For repair, the transformer's core and coils are lifted out of the tank hanging from its cover. Two lifting points on top of the cover carry them, about 790 kg by estimate with the cover, so 3.9 kN upright on each.

They stand on the cover's long centre line, 389 mm either side of its middle. The cover is 6 mm steel plate. Under it a stiffening rib crosses the centre line at 400 mm from the middle, 12 mm wide, and the load hangs from that rib's ends.

A two-leg sling from one crane hook pulls the points toward each other, at up to 45° from upright. It is attached by shackles with pins up to 25 mm and pin eyes 50 mm across, which must not touch the cover.

The cover stays oil-tight and stands in rain. Plan on 1,200 a year for 600 units.

Pull upward and inward, on a thin cover with a rib beneath: I use an upright plate with an eye, set along the cover's centre line. It is laser-cut from 10 mm S235, tumbled, welded on and painted. No hole goes through the cover.

The direction matters most. At 45° the sideways pull equals the upright one, 3,875 N, and acts 32 mm up. Along the 60 mm width it bends the foot by 3,875 × 32 / (10 × 60² / 6) = 21 MPa, and the upright pull adds 6 MPa. Set across the cover, the same plate would see 124 MPa from the bending alone.

The 60 mm foot also spans the rib, which takes the load from the thin cover.

The eye is 28 mm for a 25 mm pin. Its centre at 32 mm keeps a 50 mm shackle eye 5.5 mm off the cover, even when slack. Beside it 2 × 16 mm of plate remain: 5,480 / 320 = 17 MPa under the slanting pull. The upper corners are rounded by 20 mm.

CAD program (OpenSCAD, mm):

```openscad
// Lifting lug.

$fn = 96;

LUG_W = 60;
LUG_H = 61;
LUG_T = 10;
LUG_CORNER = 20;
LUG_EYE = 28;
LUG_EYE_Z = 32;

// A plate outline standing on y = 0, with its two top corners rounded.
module outline(width, height, radius) {
    x = width / 2;
    hull() {
        translate([-x, 0])
            square([width, height - radius]);
        for (side = [-1, 1])
            translate([side * (x - radius), height - radius])
                circle(r = radius);
    }
}

module lug() {
    rotate([90, 0, 0])
        linear_extrude(height = LUG_T, center = true)
            difference() {
                outline(LUG_W, LUG_H, LUG_CORNER);
                translate([0, LUG_EYE_Z])
                    circle(d = LUG_EYE);
            }
}

lug();
```
